One jaw of a robot gripper is fixed and one is driven. The housing holds the drive and the fixed jaw, and joins both to the wrist.

Datum: the moving jaw's axis (y) where it crosses the tool axis (x forward).

- Wrist flange: 56 mm across, 10 mm thick, front at x −40, with radial M3 threads at 45°, x −45.
- Drive: 59.96 mm across, output face at y −29.5, 56 mm deep with its leads. Its 66 mm cap ends 6 mm behind that face. Radial M3 threads lie 11 mm behind it, every 60°.
- Moving jaw: above and ahead of the axis it leaves 67 mm round it, and y −29.5 to 31. Its far side turns on a 6 mm pin. It opens upward by 90°, and then lies over x −37 to 0, from z 24.5 up.
- Fixed jaw: M4 screws from below at (−33, ±12), z −24, and at (31, −4) and (31, 20), z −26.
- Grip torque 4.5 Nm. A 3 mm lead arrives along x.
- Four a year.

Two cylinders at right angles, joined by a short web, follow from the neighbours. With four a year and a close bore for the drive, I mill the housing from solid 6061-T6 and paint it.

The barrel is 66 mm outside with a 60 mm bore, which leaves 3 mm of wall inside the moving jaw's 67 mm. Four countersunk M3 screws hold the drive; the two positions at the web are left out. A 4 mm floor closes the barrel and takes the press-fitted pivot pin.

The skirt slips over the wrist flange with a 5 mm wall. The web is 47 mm high, and a 10 mm wide slot through it leads the cable to the drive's back.

A lug reaches forward to x 36 for the fixed jaw's front screws. The jaw is then held at two places 64 mm apart along the tool, so the web's screws do not take the grip's moment alone. The web's upper flat has two M3 threads. Were this flat at z 24, as far from the axis as the lower one, the fully open moving jaw would clear it by 0.5 mm, but the fillet between web and barrel by only about 0.1 mm, which paint and a printed jaw's tolerance can use up. The upper flat therefore lies at z 23, which leaves 1.5 mm over the flat and about 0.5 mm at the fillet.

The part in FreeCAD (millimetres):

```python
"""Gripper housing."""

import math
import FreeCAD as App
import Part
from FreeCAD import Vector

CLEAR = {2: 2.4, 2.5: 2.9, 3: 3.4, 4: 4.5, 5: 5.5, 6: 6.6, 8: 9, 10: 11}  # clearance holes
PITCH = {2: 0.4, 2.5: 0.45, 3: 0.5, 4: 0.7, 5: 0.8, 6: 1, 8: 1.25, 10: 1.5, 12: 1.75}
SUNK_HEAD = 2.24  # ISO 10642, times the thread
BARREL_D = 66
CARTRIDGE_D = 60
MOUTH = 6
BORE_FLOOR = 56
BARREL_BACK = 60
PIN_PRESS = 0.02
RADIAL_DEPTH = 11
OFF_NECK = (30, 90, 270, 330)
DIAGONALS = (45, 135, 225, 315)
JAW_PIVOT = 49
PILOT_DEPTH = 1
PLATE_SEAT = 4
TOOL_FLANGE_D, TOOL_FLANGE_T, SKIRT_T = 56, 9, 11
WEB_LOW, WEB_TOP = -24, 23  # the upper flat lies nearer the axis, so that the open jaw clears the fillet beside it
NECK_R = 6.5
GRIP_OUTPUT = 29.5
JAW_SCREW_X = -33
JAW_SCREW_Y = 12
IDLE_PIN_D = 6
WEB_SCREW_X, WEB_SCREW_Y = -32, 9
JAW_LUG_X, JAW_LUG_Y, JAW_LUG_Z, JAW_LUG_SCREWS = 36, -10, -26, ((31, -4), (31, 20))  # takes the grip's moment off the fixed jaw
X, Y, Z = Vector(1, 0, 0), Vector(0, 1, 0), Vector(0, 0, 1)


def facing(origin, way, x_dir=None):
    """A place at origin whose z points along way."""
    if x_dir is None:
        turn = App.Rotation(Z, way)
    else:
        turn = App.Rotation(x_dir, way.cross(x_dir), way, "ZXY")
    return App.Placement(Vector(*origin), turn)


def both(v):
    return (-v, v)


def turned(*points, at):
    """Revolves an outline of (diameter, z) about z."""
    corners = [Vector(d / 2, 0, z) for d, z in points]
    section = Part.Face(Part.makePolygon(corners + corners[:1]))
    return section.revolve(Vector(0, 0, 0), Z, 360).transformed(at.toMatrix())


def bores(places, d, depth):
    """Flat-bottomed or through holes, from each place down its z."""
    return [Part.makeCylinder(d / 2, depth, p.Base, p.Rotation.multVec(Vector(0, 0, -1))) for p in places]


def tapped(places, d, depth):
    """Blind threads; the tap drill runs on by two pitches and ends in its point."""
    core, end = d - PITCH[d], depth + 2 * PITCH[d]
    return [turned((0, 0.5), (d, 0.5), (d, -depth), (core, -depth), (core, -end), (0, -end - 0.3 * core), at=p)
            for p in places]


def countersunk(places, d, depth):
    head = SUNK_HEAD * d
    return [turned((0, 2), (head + 4, 2), (CLEAR[d], (CLEAR[d] - head) / 2), (CLEAR[d], -depth), (0, -depth), at=p)
            for p in places]


def line(a, b):
    return Part.LineSegment(a, b).toShape()


def arc(a, b, c):
    return Part.Arc(a, b, c).toShape()


def neck(side, z):
    """Start, middle and end of the fillet from the barrel to a flat at height z, on the -x or +x side."""
    r = BARREL_D / 2
    cz = z + math.copysign(NECK_R, z)
    centre = Vector(side * math.sqrt((r + NECK_R) ** 2 - cz ** 2), 0, cz)
    start = centre * (r / (r + NECK_R))
    end = Vector(centre.x, 0, z)
    way = (start - centre) + (end - centre)
    way.normalize()
    return start, centre + way * NECK_R, end


def prism(edges, start, end):
    """Extrudes an outline that is drawn in the XZ plane, from start to end along y."""
    face = Part.Face(Part.Wire(edges))
    face.translate(Vector(0, start, 0))
    return face.extrude(Vector(0, end - start, 0))


def slot(a, b, w):
    """A round-ended slot between two centres, in a plane across x."""
    along = b - a
    along.normalize()
    along = along * (w / 2)
    across = X.cross(along)
    return Part.Face(Part.Wire([line(a - across, b - across), arc(b - across, b + along, b + across),
                                line(b + across, a + across), arc(a + across, a - along, a - across)]))


def radial_places(d, angles, z=-RADIAL_DEPTH):
    return [App.Placement(Vector(0, 0, 0), App.Rotation(Z, a)) * facing((d / 2, 0, z), X) for a in angles]


def cartridge_bore(at, floor=BORE_FLOOR, angles=OFF_NECK):
    """Seat of a cartridge whose output face lies at this place: 60 H7 with a lead-in, and a radial screw at each angle."""
    seat = turned((0, 0), (CARTRIDGE_D + 0.8, 0), (CARTRIDGE_D + 0.8, -MOUTH), (CARTRIDGE_D, -MOUTH - 0.4),
                  (CARTRIDGE_D, -floor), (0, -floor), at=at)
    return [seat] + countersunk([at * p for p in radial_places(BARREL_D, angles)], 3, 4)


GRIP_SEAT = facing((0, -GRIP_OUTPUT, 0), -Y, X)
SKIRT = facing((-JAW_PIVOT, 0, 0), X, Y)
JAW_SCREWS = [facing((JAW_SCREW_X, y, WEB_LOW), -Z) for y in both(JAW_SCREW_Y)] + [facing((x, y, JAW_LUG_Z), -Z) for x, y in JAW_LUG_SCREWS]
WEB_SCREWS = [facing((WEB_SCREW_X, y, WEB_TOP), Z) for y in both(WEB_SCREW_Y)]

mouth, back, foot = MOUTH - GRIP_OUTPUT, BARREL_BACK - GRIP_OUTPUT, SKIRT_T - JAW_PIVOT
east, west = Vector(BARREL_D / 2, 0, 0), Vector(-BARREL_D / 2, 0, 0)

# barrel with the web to the skirt
low, top = neck(-1, WEB_LOW), neck(-1, WEB_TOP)
foot_low, foot_top = Vector(foot, 0, WEB_LOW), Vector(foot, 0, WEB_TOP)
side = prism([arc(low[0], east, top[0]), arc(*top), line(top[2], foot_top), line(foot_top, foot_low),
              line(foot_low, low[2]), arc(low[2], low[1], low[0])], back, mouth)

# lug under the fixed jaw, its lower corner rounded by 1
under = neck(1, JAW_LUG_Z)
round_start = Vector(JAW_LUG_X - 1, 0, JAW_LUG_Z)
round_mid = Vector(JAW_LUG_X - 1 + math.sqrt(0.5), 0, JAW_LUG_Z + 1 - math.sqrt(0.5))
round_end = Vector(JAW_LUG_X, 0, JAW_LUG_Z + 1)
lug_top = Vector(JAW_LUG_X, 0, JAW_LUG_Z + 10)
lug = prism([arc(east, west, under[0]), arc(*under), line(under[2], round_start), arc(round_start, round_mid, round_end),
             line(round_end, lug_top), line(lug_top, east)], back, JAW_LUG_Y)

skirt_end = Vector(-JAW_PIVOT - PILOT_DEPTH, 0, 0)
skirt = Part.makeCylinder(BARREL_D / 2, SKIRT_T + PILOT_DEPTH, skirt_end, X)
housing = side.fuse(lug).removeSplitter().fuse(skirt).removeSplitter()

cuts = [Part.makeCylinder(TOOL_FLANGE_D / 2, TOOL_FLANGE_T + PILOT_DEPTH, skirt_end, X)]
cuts += countersunk([SKIRT * p for p in radial_places(BARREL_D, DIAGONALS, PLATE_SEAT)], 3, 6)
cuts += cartridge_bore(GRIP_SEAT)
cuts.append(slot(Vector(-JAW_PIVOT, 0, 0), Vector(-JAW_PIVOT, 21, 0), 10).extrude(Vector(JAW_PIVOT - 31.5, 0, 0)))  # the lead's way to the board
cuts += bores([facing((-32, 21, 0), -X)], 10, 6)
cuts += tapped(JAW_SCREWS, 4, 9)
cuts += tapped(WEB_SCREWS, 3, 9)
cuts += countersunk(WEB_SCREWS, 3, 2)
cuts += bores([facing((0, back, 0), Y)], IDLE_PIN_D - PIN_PRESS, 5)
for tool in cuts:
    housing = housing.cut(tool)

result = housing.removeSplitter()
Part.show(result)
```
